- Joins one line of a charging lead to a car's pin, 3.6 mm across: 48 A continuous at 240 V, plugged in daily.
- Datum: the rear face of the plug's insulating nose. Sizes in mm.
- Ahead of it is a bore, 7.2 across, narrowing to 6.6 at its end, 34 ahead. The bore's rear rim is flared to 7.8.
- A ring of 0.5 spring wire, 5.3 inside, sits 30.5 ahead and presses inward with 20 N in all, to hold the contact on the pin.
- An O-ring, 5.5 × 1, seals in the bore 3 ahead.
- A retainer plate has its seat 1.5 behind the datum, with a hole of 6.6. It takes the push of plugging in; the nose takes the pull.
- The lead's core, 8.4 mm² of copper strands, comes from behind and is then potted.
- Damp air, up to 40 °C outside.
- 8,000 a year.

This contact must be springy at one end and take a crimp at the other, at 48 A. Brass would heat up more and pure copper would go slack. I turn it from age-hardened CuCr1Zr and silver it, so that the touching faces stay low in resistance.

Two crosswise slits, 0.5 wide and 23 mm long, make four fingers round a 3.6 mm bore. Their length lets the spring ring close them easily. The thinnest section is under the ring's groove: π/4 × (5.3² − 3.6²) − 4 × 0.5 × 0.85 = 10.2 mm², still more than the core's 8.4.

The O-ring's groove is 0.75 deep and lies where the contact is solid, between the two bores. The cord is squeezed by about 18%.

An 8.4 mm collar, 1.5 thick, is held between nose and retainer. Behind it the barrel is 6.4 across, with a crimp bore of 4.3, 8 deep. Heating at 48 A is to be tested.

CAD program (build123d, mm):

```python
"""Power contact. Its axis is z, which points back to the lead; the nose's rear face, the datum, lies at z = 5.5."""

from collections import namedtuple
from build123d import *

UP = (Align.CENTER, Align.CENTER, Align.MIN)
RIGHT = (Align.MIN, Align.CENTER)
DRILL_POINT = 0.3  # of the diameter
LEAD_CORES = [(6.2, (1, -3.2)), (6.2, (1, 3.2)), (4.7, (-3.9, 0)), (2, (-3.3, 3.5))]  # diameter and place of both lines, earth and pilot
Contact = namedtuple("Contact", "places pin tube tip depth fingers slit groove width wire land barrel crimp core")
CONTACTS = {  # places in the plug (upward, across), pins and tubes to SAE J1772
    "power": Contact([(6.8, -7.85), (6.8, 7.85)], pin=3.6, tube=10.1, tip=-28, depth=25, fingers=5.6, slit=23, groove=5.3, width=1.1, wire=0.5, land=7, barrel=6.4, crimp=4.3, core=LEAD_CORES[0][0]),
    "earth": Contact([(-10.6, 0)], pin=2.8, tube=9.2, tip=-30, depth=27, fingers=5.6, slit=25, groove=5.3, width=1.1, wire=0.5, land=7, barrel=5.4, crimp=3.6, core=LEAD_CORES[2][0]),
    "signal": Contact([(-5.6, -10.65), (-5.6, 10.65)], pin=1.5, tube=6.8, tip=-24, depth=14, fingers=3.2, slit=19, groove=2.9, width=0.8, wire=0.3, land=4, barrel=2.8, crimp=1.4, core=LEAD_CORES[3][0]),
}
SLIT_W, MOUTH_LEAD, GROOVE_AT = 0.5, 0.4, 3  # the spring ring's groove lies this far behind the tip
RING_LEAD = 0.2
LAND_U = 0
SEAL_U = 2.5
SEAL_GROOVE = (1.5, 0.75)
CRIMP_U = 18
CRIMP_L = 8
COLLAR_T = 1.5
COLLAR_RISE = 0.7
SHELL_WALL, CARRIER_T = 2.5, 3
RETAINER_U = SHELL_WALL + CARRIER_T
kind = "power"

# The fingers are drawn as they lie on the car's pin; without it the ring closes the mouth by 0.2 to 0.3
c = CONTACTS[kind]
floor, collar, crimp_floor = c.tip + c.depth, c.land / 2 + COLLAR_RISE, CRIMP_U - CRIMP_L
with BuildPart() as sleeve:
    with BuildSketch(Plane.XZ):
        Polygon((0, floor + DRILL_POINT * c.pin), (c.pin / 2, floor), (c.pin / 2, c.tip + MOUTH_LEAD), (c.pin / 2 + MOUTH_LEAD, c.tip),
                (c.fingers / 2 - RING_LEAD, c.tip), (c.fingers / 2, c.tip + RING_LEAD), (c.fingers / 2, LAND_U - 1), (c.land / 2, LAND_U), (c.land / 2, RETAINER_U),
                (collar, RETAINER_U), (collar, RETAINER_U + COLLAR_T), (c.barrel / 2, RETAINER_U + COLLAR_T), (c.barrel / 2, CRIMP_U),
                (c.crimp / 2, CRIMP_U), (c.crimp / 2, crimp_floor), (0, crimp_floor - DRILL_POINT * c.crimp), align=None)
        with Locations((c.groove / 2, c.tip + GROOVE_AT)):
            Rectangle(c.land, c.width, align=RIGHT, mode=Mode.SUBTRACT)
        with Locations((c.land / 2 - SEAL_GROOVE[1], SEAL_U)):
            Rectangle(c.land, SEAL_GROOVE[0], align=RIGHT, mode=Mode.SUBTRACT)
    revolve(axis=Axis.Z)
    with Locations([Pos(0, 0, c.tip) * Rot(0, 0, a) for a in (0, 90)]):
        Box(SLIT_W, c.land, c.slit, align=UP, mode=Mode.SUBTRACT)

result = sleeve.part
```
